- Fixes either a landing-gear brace or an antenna mast to a drone's arm. One part should serve both.
- The arm is a ground carbon tube, 40 mm outside, which must not be drilled. The part can be slid on from the end before the arm is finished.
- Brace and mast both end in an 18 mm round foot, centred over the tube. An M5 bolt crosses the foot square to the arm, 36 mm from the tube's axis. The foot reaches to within 25 mm of that axis.
- The foot must come off without the part losing its place on the arm.
- Worst load: 140 N from the brace, straight away from the tube.
- Rain and chemical mist. 1,000 a year.

Since the carbon must stay whole, the part grips by friction. It is a split ring, bored 40.1 mm to slide on, 47 mm outside and 16 mm wide. At 23.5 mm its outside stays clear of the foot.

Gripping and carrying are kept apart. A 6.5 mm slit on one side has two ears of 6 mm, one drilled 4.5 mm and the other tapped M4, for a pinch screw. The foot bolts to a separate lug, so taking it off leaves the grip alone.

One lug is enough. It is 6 mm thick and stands 9 mm from the middle, flat against the foot's side, with a 5.5 mm hole. The load acts 12 mm from the lug's own middle: 140 x 12/96 = 18 MPa in bending. A second lug would only add weight.

Ring, ears and lug share one outline, so it is milled from 6061-T6 plate, cross-drilled in a jig and anodised.

The part in CadQuery (millimetres):

```python
"""Arm clamp. A split ring with a pinch screw of its own, and one lug for a brace or a mast foot."""

import math
import cadquery as cq

CLEAR = {3: 3.4, 4: 4.5, 5: 5.5, 6: 6.6}
BRACE_D = 18
ARM_CLAMP_D, ARM_CLAMP_W, ARM_CLAMP_EYE, ARM_CLAMP_LUG, ARM_CLAMP_BORE = 47, 16, 36, 6, 40.1
PINCH_X, PINCH_W, PINCH_SLIT = -29, 18.5, 6.5


def span(x0, x1, y0, y1):
    """A block of the clamp's width by its edges."""
    return (
        cq.Workplane("XY")
        .center((x0 + x1) / 2, (y0 + y1) / 2)
        .rect(abs(x1 - x0), abs(y1 - y0))
        .extrude(ARM_CLAMP_W / 2, both=True)
    )


def on_rim(edge):
    """The corners where the lug and the pinch ears meet the ring."""
    c = edge.Center()
    return abs(math.hypot(c.x, c.y) - ARM_CLAMP_D / 2) < 0.01 and abs(c.y) > 1


clamp = (
    cq.Workplane("XY")
    .circle(ARM_CLAMP_D / 2)
    .extrude(ARM_CLAMP_W / 2, both=True)
    .union(span(BRACE_D / 2, BRACE_D / 2 + ARM_CLAMP_LUG, 0, ARM_CLAMP_EYE + 8))
    .union(span(PINCH_X - 5, 0, -PINCH_W / 2, PINCH_W / 2))
    .edges("|Z")
    .filter(on_rim)
    .fillet(3.2)
)

ring_bore = cq.Workplane("XY").circle(ARM_CLAMP_BORE / 2).extrude(ARM_CLAMP_W, both=True)
clamp = (
    clamp.cut(ring_bore)
    .cut(span(2 * PINCH_X, 0, -PINCH_SLIT / 2, PINCH_SLIT / 2))
    .edges("|Z and (>Y or <X)")
    .fillet(1)
)

eye = cq.Workplane("YZ").center(ARM_CLAMP_EYE, 0).circle(CLEAR[5] / 2).extrude(ARM_CLAMP_D)
pinch = cq.Workplane("XZ").center(PINCH_X, 0)
pinch_clear = pinch.circle(CLEAR[4] / 2).extrude(-PINCH_W)
pinch_thread = pinch.circle(4 / 2).extrude(PINCH_W)

result = clamp.cut(eye).cut(pinch_clear).cut(pinch_thread)
```
